A tracked carrier has a thin side cover outside each track, and this post holds the cover's upper fixing. It stands on the open end of a 40 mm square steel cross tube that passes under the track's upper run. Take the tube's end face and underside as datums. The cover's inner face lies 6 mm outboard of the end face. The M8 stud that holds the cover is 8 mm to one side of the tube's centre line, 187 mm above the underside, and needs a flat steel face at the cover's plane. The moving track's edge is 8 mm inboard of the tube's end, so nothing may lean that way. Someone will push on the cover: allow 200 N inward at the stud. Outdoors, in mud. We need 240 a year.

A plain length of flat bar does this, sawn square from S235. The tube's end and the cover's plane are 6 mm apart, so 6 mm bar fills the gap exactly and the cover bears straight on it.

The bar is 40 mm wide, like the tube. It can be welded across the whole end and closes the tube against mud.

The push acts 187 - 40 = 147 mm above the tube's top. That gives 200 x 147 = 29 N m on a section modulus of 40 x 6² / 6 = 240 mm³, or 123 MPa, about half the yield stress. The stud's point moves in by about 1.4 mm, well short of the track 8 mm away.

At 199 mm long, the bar runs 12 mm past the stud's axis, enough land for the weld stud. It has no holes.

CAD program (OpenSCAD, mm):

```openscad
// Tall post.

$fn = 96;

rail_top = 195;
post_over = 12;
// it stands on the cross tube's end, beyond the track's edge
tall_post_t = 6;
tall_post_w = 40;
post_studs = [[239, 290], [648, 382], [1097, 215]];

function post_length(k) = post_studs[k][1] + post_over - rail_top;

k = 1;
t = tall_post_t;
width = tall_post_w;

translate([-t / 2, -width / 2, 0])
    cube([t, width, post_length(k)]);
```
